A boom hangs under our drone's wing from a saddle. In a sideways landing the boom tries to rock, and the saddle has an arm to stop it. Please design the piece that ties that arm to the wing's rear spar.

Measure from the spar's centre, y aft, z up.

- The spar is a 20 mm square aluminium tube with a 1.5 mm wall. It must not be drilled here.
- The arm's seat is at z = -35, directly under the spar. An M6 screw comes up through it. The arm's top will be cut to suit your part.
- The upper wing skin is 18 mm above the centre and falls to 15 mm at y = 16. The lower skin is open here.

The arm pulls or pushes with 0.64 kN. Two per aircraft, 80 a year.

Since the spar may not be drilled, the part wraps round it and is bonded on. That spreads 0.64 kN over all four faces of the tube. It needs a good M6 thread, so it is milled from 6061 plate, profiled in two set-ups and then tapped in a jig.

It is 12 mm thick, leaving 3 mm on either side of the thread. It is 32 mm wide, for walls of 5.9 mm beside the spar. Its top stops at z = 14.5, just under the falling skin, with 4.4 mm of metal over the tube.

Below the spar the metal runs down to the arm's seat at z = -35. That depth takes 18 mm of thread, three diameters, so the screw will fail before the aluminium strips.

The square hole is 20.2 mm, for glue. Reliefs 5 mm in diameter at its corners clear the tube where the cutter would leave a radius.

CAD program (FreeCAD, mm):

```python
"""Rear spar collar, drawn at the aircraft's own y and z: the spar's centre is at y = 85, z = 463."""

import FreeCAD as App
import Part
from FreeCAD import Vector

SIDES = (1, -1)
WING_Z = 457
SPAR_Z, SPARS = WING_Z + 6, [(-18, 34, 1.9), (85, 20, 1.5)]  # y, side and wall of the square tubes
END_RIB = 12
SPAR_PLAY = 0.2
SPAR_RELIEF = 5
BOOM_Z = 398
LUG_Z = 30


def brick(xs, ys, zs):
    """A box between these limits."""
    (x0, x1), (y0, y1), (z0, z1) = xs, ys, zs
    return Part.makeBox(x1 - x0, y1 - y0, z1 - z0, Vector(x0, y0, z0))


def about(middle, size):
    return middle - size / 2, middle + size / 2


def spar_hole(y, wide, high):
    return brick((-20, 20), about(y, wide + SPAR_PLAY), about(SPAR_Z, high + SPAR_PLAY))


def spar_reliefs(y, side):
    return [Vector(-20, y + s * (side / 2 - 1.5), SPAR_Z + t * (side / 2 - 1.5)) for s in SIDES for t in SIDES]


y, side, wall = SPARS[1]

collar = brick(about(0, END_RIB), about(y, side + 12), (BOOM_Z + LUG_Z, SPAR_Z + side / 2 + 4.5))
collar = collar.makeFillet(3, [e for e in collar.Edges if e.BoundBox.XLength > END_RIB / 2])

collar = collar.cut(spar_hole(y, side, side))
for corner in spar_reliefs(y, side):
    collar = collar.cut(Part.makeCylinder(SPAR_RELIEF / 2, 40, corner, Vector(1, 0, 0)))
collar = collar.cut(Part.makeCylinder(6 / 2, SPAR_Z - BOOM_Z, Vector(0, y, BOOM_Z)))

result = collar.removeSplitter()
Part.show(result)
```
